A hub motor's wheel turns round this fixed shaft, held at its inner end by a suspension arm. Distances run along the shaft from the wheel's mid-plane, outward positive.

- Bearing 6001 (bore 12): inner ring from 18.5 to 26.5. Bearing 6003 (bore 17): -29 to -19. Their outer rings are pressed into the wheel, so the shaft must slide in without force through the balls. End float about 0.2.
- Seal for a 17 shaft: -35 to -30.
- Stator: bore 18, hub from -2 to 15, slid on from outside; 6 x 6 x 14 key, 12 N m peak.
- Arm: a round-bottomed 17 groove from -77 to -47, closed by a flat plate 7 from the axis.
- Brake, screwed to the arm's outer face at -47: its 17.06 bore surrounds the shaft from -47 to -36.
- A 5.5 cable leaves the stator between -19 and -2 and must come out at the inner end.
- Wheel load: up to 320 N at the mid-plane.
- 300 a year.

The load always points the same way on a shaft that stands still, so the inner rings need no grip. I grind both seats 0.01 under the bearings' bores, to 11.99 and 16.99; they slide on by hand, and the seal runs on the larger one.

Turned C45 gives the steps. A 22 mm collar from -19 to -2 stops the 6003 on one side and the stator on the other. The nose's shoulder lies at 18.3, which leaves the 0.2 mm of float. A circlip groove at 15 holds the stator, and a keyway 3.5 deep takes its torque.

The cable enters by a 7 x 14 slot in the collar and leaves through a 10 mm bore from the inner end. A milled flat, 7 mm from the axis, meets the arm's plate and stops the shaft from turning.

The bore and the flat weaken the shaft most where the arm's grip starts: 320 N x 47 mm over about 370 mm³ is 40 MPa, low for C45.

CAD program (FreeCAD, mm):

```python
"""Axle. The inner rings stand still under the load, so they slide on their greased seats; the collar and the nose's shoulder locate the wheel."""

import math
import FreeCAD as App
import Part
from FreeCAD import Vector

DRILL_POINT = 140
DRUM_FLOOR = 18.5
COVER_FACE_Z = -19
COVER_BOSS_Z = -35
BRAKE_Z = (-47, -27)
OUTER_BEARING = (12, 28, 8)
INNER_BEARING = (17, 35, 10)
AXLE_END, AXLE_SHANK, AXLE_FLAT, AXLE_BORE, STATOR_SEAT, COLLAR = -79, 16.95, 7, 10, 18, (22, -2)
HUB_END = 15
GROOVE = (17, 1.3)
KEY_Z, KEY_W, KEY_L, KEY_DEEP = 7, 6, 14, 3.5  # DIN 6885 A 6 x 6 x 14
CABLE_SLOT_Z, CABLE_SLOT, END_FLOAT = -11, (14, 7), 0.2
SLIP = 0.01  # what the axle's seats are ground under the bores of the 6001 and the 6003


def brick(x0, x1, y0, y1, z0, z1):
    return Part.makeBox(x1 - x0, y1 - y0, z1 - z0, Vector(x0, y0, z0))


def slot(length, width, z, x0, x1):
    """An upright slot about height z, running along x from x0 to x1."""
    r = width / 2
    low, high = z - length / 2 + r, z + length / 2 - r
    edges = [
        Part.LineSegment(Vector(x0, r, low), Vector(x0, r, high)).toShape(),
        Part.Arc(Vector(x0, r, high), Vector(x0, 0, high + r), Vector(x0, -r, high)).toShape(),
        Part.LineSegment(Vector(x0, -r, high), Vector(x0, -r, low)).toShape(),
        Part.Arc(Vector(x0, -r, low), Vector(x0, 0, low - r), Vector(x0, r, low)).toShape(),
    ]
    return Part.Face(Part.Wire(edges)).extrude(Vector(x1 - x0, 0, 0))


def turned(points):
    """A solid of revolution about z from (radius, z) corners."""
    corners = [Vector(r, 0, z) for r, z in points]
    face = Part.Face(Part.makePolygon(corners + corners[:1]))
    return face.revolve(Vector(0, 0, 0), Vector(0, 0, 1), 360)


def tube(outside, bore, z0, z1):
    base = Vector(0, 0, z0)
    return Part.makeCylinder(outside / 2, z1 - z0, base).cut(Part.makeCylinder(bore / 2, z1 - z0, base))


LEAD_IN = 0.5
NOSE_SEAT, TAIL_SEAT = ((bearing[0] - SLIP) / 2 for bearing in (OUTER_BEARING, INNER_BEARING))
DRUM_TOP, NOSE_Z = DRUM_FLOOR + OUTER_BEARING[2], DRUM_FLOOR - END_FLOAT
AXLE_NOSE = [(NOSE_SEAT - LEAD_IN, DRUM_TOP), (NOSE_SEAT, DRUM_TOP - LEAD_IN), (NOSE_SEAT, NOSE_Z), (STATOR_SEAT / 2 - LEAD_IN, NOSE_Z), (STATOR_SEAT / 2, NOSE_Z - LEAD_IN),
    (STATOR_SEAT / 2, COLLAR[1]), (COLLAR[0] / 2, COLLAR[1])]
AXLE_TAIL = [(AXLE_SHANK / 2 - 1, AXLE_END), (AXLE_SHANK / 2, AXLE_END + 1), (AXLE_SHANK / 2, COVER_BOSS_Z - 1), (TAIL_SEAT, COVER_BOSS_Z), (TAIL_SEAT, COVER_FACE_Z),
    (COLLAR[0] / 2, COVER_FACE_Z)]
AXLE_BORE_END, FLAT_END = -6, BRAKE_Z[0] + 0.5

point = AXLE_BORE / 2 / math.tan(math.radians(DRILL_POINT / 2))
part = turned([(0, DRUM_TOP), *AXLE_NOSE, *AXLE_TAIL[::-1], (AXLE_BORE / 2, AXLE_END), (AXLE_BORE / 2, AXLE_BORE_END), (0, AXLE_BORE_END + point)])
part = part.cut(brick(AXLE_FLAT, 12, -12, 12, AXLE_END, FLAT_END))
part = part.cut(tube(COLLAR[0], GROOVE[0], HUB_END, HUB_END + GROOVE[1]))
part = part.cut(slot(KEY_L, KEY_W, KEY_Z, STATOR_SEAT / 2 - KEY_DEEP, 12))
part = part.cut(slot(*CABLE_SLOT, CABLE_SLOT_Z, 0, 12))

result = part.removeSplitter()
Part.show(result)
```
